A guard frame over a mower's engine has to come off for service, and each of its rear feet needs a firm seat on top of a post. The post is a 10 mm upright plate, 54 mm wide, and its front face is the datum. The foot is a 4 mm plate, 54 mm wide, with two 9 mm holes 30 mm apart, 12 mm ahead of the datum. Its tube stands 61 mm behind the datum. From 28 mm behind the datum the foot rests on other supports. The seat lies 10 mm above the post's top. The foot presses with up to 500 N, downward or level, and may lift with 200 N at the tube. Rain and mud reach the joint. We need 300 a year.

The 10 mm between post and foot sets the thickness, and it suits an M8 thread: 1.25 diameters, tapped directly, with no loose nut to hold under the seat. S355 plate is laser-cut to 54 × 52 mm with 3 mm corners, then drilled and tapped. It lies across the post and is welded to it. It overhangs 24 mm to the front, so both threads stand clear of the post and the screws can run right through. To the rear it ends 28 mm behind the datum, where the other supports take over. With the holes centred across the width, one pad serves left and right.

The part in CadQuery (millimetres):

```python
"""Cage pad. x = 0 is its middle and z = 0 its seat, on which the foot lies; +y is rearward, and the post's front face is at y = 384."""

import cadquery as cq

FRAME_T = 10
POST_X = (176, 230)
PAD_Y = (360, 412)

REAR_FOOT_BOLTS = [(x, 372) for x in (188, 218)]

half = (POST_X[1] - POST_X[0]) / 2

result = (
    cq.Workplane("XY", origin=(0, sum(PAD_Y) / 2, -FRAME_T))
    .box(2 * half, PAD_Y[1] - PAD_Y[0], FRAME_T, centered=(True, True, False))
    .edges("|Z")
    .fillet(3)
    .faces(">Z")
    .workplane(origin=(0, 0, 0))
    .pushPoints([(x - POST_X[0] - half, y) for x, y in REAR_FOOT_BOLTS])
    .hole(8)
)
```
